Each of two upright film rollers in a pallet wrapper needs a lower end that turns in a ball bearing. The roller's core is a steel tube, 60 mm outside, bored to 55 mm for a depth of 21 mm. Below the core's end face the bearing starts at 6 mm; its bore is 20 mm and its width 14 mm. Only the inner ring may be touched, and its end face is 27 mm across. This bearing carries the roller's weight, about 60 N, and up to 300 N of sideways film pull, at up to 300 rpm. Drive torque enters at the roller's other end. The yearly number is 300, for a dry, dusty hall.

With no torque to pass, this end only has to be concentric and to carry weight. I turn it from C45 in one piece: a plug, a collar and a bearing seat.

The plug is 54.9 mm across and 20 mm long. The 0.1 mm of clearance in the 55 mm bore is for retaining compound, which holds over about 3,280 mm² and spares the thin tube a press fit. A 60 mm collar, 4 mm thick, sits against the tube's end and sets the depth.

A step of 26 mm follows. It ends 6 mm below the core and rests on the inner ring alone, inside its 27 mm face. The seat is 20.01 mm for a light press fit, and as long as the bearing is wide. At the seat's shoulder 300 N x 7 mm gives under 3 MPa, so the bearing sets the size, not strength. The steel is only oiled, and the seat stays bare.

CAD program (CadQuery, mm):

```python
"""Lower journal, drawn upside down: z = 0 is the core's end face, and +z points down, to the bearing."""

import cadquery as cq

SHAFT_GRIP = 0.01
BIG_BEARING = (20, 47, 14)
TRAY_Z = 278
TRAY_T = 6
TRAY_TOP = TRAY_Z + TRAY_T
CORE_D = 60
CORE_SEAT = (55, 20)
CORE_Z = 296
CUP_FLANGE = (84, 6)

GLUE_GAP = 0.1
LOW_BEARING_TOP = TRAY_TOP + CUP_FLANGE[1]
steps = [(26, CORE_Z - LOW_BEARING_TOP), (BIG_BEARING[0] + SHAFT_GRIP, CORE_Z - LOW_BEARING_TOP + BIG_BEARING[2])]

plug, collar = (CORE_SEAT[0] - GLUE_GAP) / 2, 4
stub = (
    cq.Workplane("XY")
    .circle(plug)
    .extrude(-CORE_SEAT[1])
    .faces("<Z")
    .edges()
    .chamfer(1)
    .faces(">Z")
    .workplane()
    .circle(CORE_D / 2)
    .extrude(collar)
    .faces(">Z")
    .edges()
    .chamfer(1)
)
z = collar
for d, end in steps:
    stub = stub.faces(">Z").workplane().circle(d / 2).extrude(end - z).faces(">Z").edges().chamfer(0.5)
    z = end

result = stub
```
